- The outer half of a hollow, rounded ear on the left of a toy robot's head; the inner half is held in the head's seam.
- Datum: the ear's centre, on the plane where its halves meet. z points outward, x along the ear.
- The halves share an oval edge 64 by 50 mm.
- The head is a ball of 104 mm radius about (79.1, 17.8, −83.4). Forward is (0.72, −0.60, 0.36). The head's front half slides in from ahead, so forward of the ball's centre the ear must clear a straight cylinder of that radius.
- A 2.2 mm screw comes through the inner half at (−7, 0). The socket there is 5.1 mm across, with its floor at z = −1.2.
- A coloured oval inset, 40 by 32 mm, lies on the outside about (8, 0). Its two 2.8 mm pegs are at x = −2 and 18.
- Children will pull at the ear: 90 N. Yearly number: 50,000.

The ear should look like one soft cushion with no screw in sight. This half is therefore a closed shell in white ABS, domed to 11.5 mm, with 2 mm walls and draft from its rim.

At its front end the shell is cut to the head's ball, with a 0.05 mm gap. Forward of the head's seam the cut runs straight on. Without that, the front of the head could not slide under the ear in assembly.

Inside, a boss at (−7, 0) takes the screw in a 1.75 mm pilot hole. Its tip is 4.5 mm across and stands 1.2 mm over the rim, so it enters the inner half's socket before the screw draws the halves together. It does not line up the edges: it has 0.3 mm of play all round, and alone it would let the halves turn about the screw.

Nor could the boss alone bear the children's pull from every side. With 90 N sideways on this half, a lever of 10 mm and a section modulus of 12.5 mm³, that would be 72 MPa at the boss's root, and ABS yields at about 40 MPa. So a lip stands over the rim along the inside of the wall, 1.5 mm high, and 0.87 mm thick at its root and 0.62 mm at its tip. With 0.1 mm of play, it lines up the edges and takes a sideways pull before the boss's tip meets its socket's side. If only 20 mm of the lip bears, 0.75 mm from its root, the pull bends it with 90 × 0.75 / (20 × 0.87² / 6) = 27 MPa. The screw keeps the halves from tipping apart, with about 90 × 11.5 / 25 = 41 N.

The inner half's designer is asked for a step to take the lip, 1 mm wide and 1.7 mm deep, along the inside of that half's wall. Without it the halves would stay 1.5 mm apart. The 1 mm of wall left beside the step sees 90 × 0.95 / (20 × 1² / 6) = 26 MPa. The lip ends 2.2 mm from the head, clear of the 2 mm wall that the inner half has there.

Two 2.9 mm holes through the dome locate the inset's pegs. All features lie along z, so the mould opens without slides.

The model, in CadQuery:

```python
"""Left outer ear."""

import math
import cadquery as cq

WALL = 2
DRAFT = 1.5  # of the sculpted shells
RIB_DRAFT = 0.7  # of bosses, ribs and bores
LEAN = math.tan(math.radians(RIB_DRAFT))
PIN_LEAN = math.tan(math.radians(0.6))  # of the mould's core pins
GLUE_GAP = 0.05
PEG_HOLE = 2.9
LEAD = 0.4  # the lead-in of pegs, bosses and bores
SCREW_PILOT, SCREW_BOSS = 1.75, 4.8
SPIGOT = 1.2
SIDES = (1, -1)  # left, right
HEAD_R = 104
EAR_AT, EAR_YAW, EAR_DROOP = cq.Vector(95.5, 16, 64.5), 21, 40
EAR = (32, 25, 11.5)
EAR_LIP = (0.9, 1.5)  # nominal thickness at its root, and height: it lines up the halves, and takes a sideways pull
EAR_INSET_AT = 8
EAR_PEG = 10
EAR_SCREW = -7


def sin(degrees):
    return math.sin(math.radians(degrees))


def cos(degrees):
    return math.cos(math.radians(degrees))


def tan(degrees):
    return math.tan(math.radians(degrees))


def rod(d, z0, z1, x=0, y=0):
    return cq.Workplane("XY", origin=(x, y, z0)).circle(d / 2).extrude(z1 - z0)


def dowel(d, z0, z1, x=0, lean=0, lead=LEAD):
    """A round with a lead-in at z0; lean widens it toward z1."""
    long = z1 - z0
    profile = [(0, 0), (d / 2 - lead, 0), (d / 2, lead), (d / 2 + lean * (long - lead), long), (0, long)]
    return cq.Workplane("XZ", origin=(x, 0, z0)).polyline(profile).close().revolve(360, (0, 0, 0), (0, 1, 0))


def pilot():
    """The hole in which a screw forms its thread; no deeper than a core pin can stand."""
    deep = 9 * SCREW_PILOT
    return cq.Solid.makeCone(
        SCREW_PILOT / 2, SCREW_PILOT / 2 - PIN_LEAN * deep, deep, cq.Vector(EAR_SCREW, 0, -SPIGOT), cq.Vector(0, 0, 1)
    )


def boss(reach):
    return dowel(SCREW_BOSS, -SPIGOT, reach - SPIGOT, EAR_SCREW, lean=LEAN).cut(pilot())


def spigot():
    """The tip of a boss that stands over the parting."""
    return dowel(SCREW_BOSS - 0.3, -SPIGOT, 0.5, EAR_SCREW).cut(pilot())


def spaced(points, count, step):
    """So many points at even steps along a finely drawn line; step(a, b) measures it."""
    run = [0]
    for a, b in zip(points, points[1:]):
        run.append(run[-1] + step(a, b))
    spots, i = [points[0]], 0
    for k in range(1, count - 1):
        s = run[-1] * k / (count - 1)
        while run[i + 1] <= s:
            i += 1
        t = (s - run[i]) / (run[i + 1] - run[i])
        spots.append([a + (b - a) * t for a, b in zip(points[i], points[i + 1])])
    return [*spots, points[-1]], run[-1]


def arch(x, half, high, slope, n=2.3):
    """Half an outline across X at x, over the height high. n: 2 an ellipse, 3 full. It leans in by slope, the draft."""
    lean = min(slope * abs(high), 0.6 * half)
    rise = [sin(k / 2) ** (2 / n) if 0 < k < 360 else 0 for k in range(361)]
    fine = [
        (x, (half - lean * r) * math.copysign(abs(cos(k / 2)) ** (2 / n), cos(k / 2)), high * r)
        for k, r in enumerate(rise)
    ]
    points, long = spaced(fine, 13, math.dist)
    ways = [cq.Vector(0, -lean, way * high).normalized() * (long / 12) for way in (1, -1)]
    return cq.Edge.makeSpline([cq.Vector(*p) for p in points], tangents=ways, parameters=list(range(13)), scale=False)


def sections(wall, past):
    """Rows (x, y0, y1, z0, z1) at even steps, set in by wall and domed at their ends."""
    long, wide, thick = (size - wall for size in EAR)
    depth = long - 1
    fine = []
    for k in range(361):
        x = -long * cos(k / 2)
        left = min((long - abs(x)) / depth, 1)
        full = math.sqrt(max(1 - (1 - left) ** 2, 0))
        if full > 0.1:
            fine.append((x, -wide * full, wide * full, (past - thick) * full, (past + thick) * full))
    return spaced(fine, 25, lambda a, b: math.hypot(b[0] - a[0], math.dist(a[1:], b[1:]) / 1.6))[0]


def ear_form(wall, side):
    """A smooth half of the ear, set in by wall. side: 1 is over the parting, -1 under it; a room reaches a little past it."""
    past = side * wall / 4
    rows = sections(wall, past)
    wires = []
    for k, row in enumerate(rows):
        a, b = rows[max(k - 1, 0)], rows[min(k + 1, len(rows) - 1)]
        slope = tan(DRAFT) * min(math.hypot(1, abs(b[2] - a[2]) / (b[0] - a[0])), 4)
        high = row[4] if side > 0 else row[3]
        wires.append(cq.Wire.assembleEdges([arch(row[0], row[2], way * high, slope) for way in SIDES]))
    whole = cq.Solid.makeLoft(wires)
    skin = max(whole.Faces(), key=lambda f: side * f.Center().z)

    rims = [e for e in skin.Edges() if abs(e.positionAt(0.5).z) < 1e-4]
    ends = [e for e in skin.Edges() if abs(e.positionAt(0.5).z) >= 1e-4]
    chords = [cq.Edge.makeLine(e.startPoint(), e.endPoint()) for e in ends]
    outlines = [rims + chords, *([end, chord] for end, chord in zip(ends, chords))]
    caps = [cq.Face.makeFromWires(cq.Wire.assembleEdges(edges)) for edges in outlines]
    half = cq.Solid.makeSolid(cq.Shell.makeShell([skin, *caps]))
    return cq.Workplane(obj=half.translate(cq.Vector(0, 0, -past)))


def ear_at():
    out, ahead = cq.Vector(cos(EAR_YAW), -sin(EAR_YAW), 0), cq.Vector(-sin(EAR_YAW), -cos(EAR_YAW), 0)
    return cq.Plane(EAR_AT, ahead * cos(EAR_DROOP) - cq.Vector(0, 0, 1) * sin(EAR_DROOP), out)


def ear_bed(radius):
    """The helmet as the left ear sees it; before the seam it runs straight on, so that the front half slides under the ear."""
    helmet = (
        cq.Workplane("XY")
        .moveTo(-radius, 0)
        .threePointArc((-radius * cos(45), radius * sin(45)), (0, radius))
        .lineTo(0, -40)
        .lineTo(-radius, -40)
        .close()
        .revolve(360, (0, 0, 0), (0, 1, 0))
    )
    return cq.Workplane(obj=helmet.val().moved(cq.Location(ear_at()).inverse))


def ear_lip():
    """It stands over the rim, and enters a step in the inner half. Its inside is straight, so that the mould's core draws; it ends clear of the inner half's wall along the head."""
    thick, high = EAR_LIP
    room = ear_form(WALL - 0.02, 1).faces("<Z").val()
    core = cq.Solid.extrudeLinear(room.translate(cq.Vector(0, 0, -2)), cq.Vector(0, 0, 4))
    return (
        ear_form(WALL - thick, -1)
        .cut(rod(80, -20, -high))
        .cut(cq.Workplane(obj=core))
        .cut(ear_bed(HEAD_R + WALL + 0.2))
    )


EAR_PEGS = [(EAR_INSET_AT + side * EAR_PEG, 0) for side in SIDES]


def make_left_outer_ear():
    ear = ear_form(0, 1).cut(ear_form(WALL, 1).cut(boss(15)))
    ear = ear.union(spigot()).union(ear_lip())
    ear = ear.cut(ear_bed(HEAD_R + GLUE_GAP))
    for x, y in EAR_PEGS:
        ear = ear.cut(rod(PEG_HOLE, 2, 15, x, y))
    return ear


result = make_left_outer_ear()
```
